We need the removable nose of a hand-held pipette pump. It holds the rubber adapter that grips the pipette, and screwing it on clamps adapter and filter together. Depths run down the nose axis from the housing's flat underside, a ring 35 mm across on which this part must seat.

The fixed head inside has a 30 x 2 mm external thread from 0.4 to 7.6 mm deep. The silicone adapter has its top at 7.1, where it is 11 mm across, and swells to 16.2 mm at 40. It then narrows to 13.9 mm at 50.4, where a shoulder steps in to a 12.1 mm nose ending at 51.8. The adapter goes in from above, and a fingertip on its nose must push it out again.

Tightening takes about 250 N mm by hand, often in gloves. Fitting a pipette can load the tip upward with 20 N; pulling one out drags the adapter down with about 12 N. The part is wiped with 70% ethanol and steamed for 20 minutes at 121 °C. Plan for 30,000 a year.

Steam at 121 °C rules out ABS, which softens near 100 °C. PP stands the steam and the ethanol, and moulds cheaply at this volume. The core unscrews to free the thread.

The threaded bore runs 8.9 mm deep, 1.3 mm past the end of the head. The rim therefore meets the housing before the head bottoms inside, and that fixes how hard the rubber is squeezed.

From 40 to 50.4 mm deep the inside has the adapter's taper but is 0.16 mm smaller across, so the adapter wedges in place. A lip at the tip, 1.6 mm thick, catches its shoulder when a pipette is pulled: 12 / 36 mm² = 0.33 MPa. The lip's 12 mm hole leaves the adapter's nose open to a fingertip.

The tapered wall is 1.7 mm. Near the tip the 20 N push gives only 20 / 83 mm² = 0.24 MPa.

The 35 mm collar is flush with the housing. Tightening asks 250 / 17.5 = 14 N at its edge, so 20 shallow flutes give gloved fingers a hold. They run out at the collar's lower end, so the cavity draws off towards the tip.

CAD program (FreeCAD, mm):

```python
"""Nose cone."""

import math

import FreeCAD as App
import Part
from FreeCAD import Vector

RING_D = 35
COLLAR, FLUTES, CONE_L, CONE_D, TIP_D, CONE_WALL = (0, -10.7), 20, 52, 26, 16.8, 1.7
TIP_HOLE = 12
LIP_T = 1.6
THREAD_D = 30


def outline(corners):
    """A face in the XZ plane; a corner's third number is its fillet radius."""
    points = [Vector(c[0], 0, c[1]) for c in corners]
    stops = []
    for i, corner in enumerate(corners):
        p = points[i]
        if len(corner) < 3:
            stops.append([p])
            continue
        radius = corner[2]
        a = (points[i - 1] - p).normalize()
        b = (points[(i + 1) % len(points)] - p).normalize()
        half = a.getAngle(b) / 2
        reach = radius / math.tan(half)
        middle = p + (a + b).normalize() * (radius / math.sin(half) - radius)
        stops.append([p + a * reach, middle, p + b * reach])
    edges = []
    for i, stop in enumerate(stops):
        edges.append(Part.LineSegment(stops[i - 1][-1], stop[0]).toShape())
        if len(stop) == 3:
            edges.append(Part.Arc(*stop).toShape())
    return Part.Face(Part.Wire(edges))


def turned(*profile):
    """A solid of revolution from its half section in the XZ plane."""
    return outline(profile).revolve(Vector(0, 0, 0), Vector(0, 0, 1), 360)


def flute(radius, z, depth, taper):
    """A cutter running down from z, widening by taper degrees."""
    inner, outer = radius - 0.45, radius + 0.5
    lean = (2 - 1.4) / (outer - inner)

    def section(height, grow):
        x1, x2 = inner - grow, outer + grow
        side = grow * math.hypot(1, lean)
        y1 = 1.4 + lean * (x1 - inner) + side
        y2 = 1.4 + lean * (x2 - inner) + side
        return [Vector(x1, -y1, height), Vector(x2, -y2, height),
                Vector(x2, y2, height), Vector(x1, y1, height)]

    upper = section(z, 0)
    lower = section(z - depth, depth * math.tan(math.radians(taper)))
    loops = [upper, lower[::-1]]
    for i in range(4):
        j = (i + 1) % 4
        loops.append([upper[i], lower[i], lower[j], upper[j]])
    faces = [Part.Face(Part.makePolygon(loop + loop[:1])) for loop in loops]
    return Part.makeSolid(Part.makeShell(faces))


(top, foot), r, tip, t = COLLAR, RING_D / 2, TIP_D / 2, CONE_WALL
slope = (CONE_D - TIP_D) / 2 / (foot + CONE_L)
cone = turned((TIP_HOLE / 2, -CONE_L), (tip, -CONE_L, 1), (CONE_D / 2, foot, 0.6), (r - 0.15, foot, 0.8), (r, top), (THREAD_D / 2, top), (THREAD_D / 2, foot + 1.8),
              (CONE_D / 2 - t + 1.8 * slope, foot + 1.8), (tip - t + LIP_T * slope, LIP_T - CONE_L), (TIP_HOLE / 2, LIP_T - CONE_L))
cutter = flute(r, top - 1.8, 9, 0.8)
cone = cone.cut([cutter.rotated(Vector(0, 0, 0), Vector(0, 0, 1), i * 360 / FLUTES) for i in range(FLUTES)])

result = cone.removeSplitter()
Part.show(result)
```
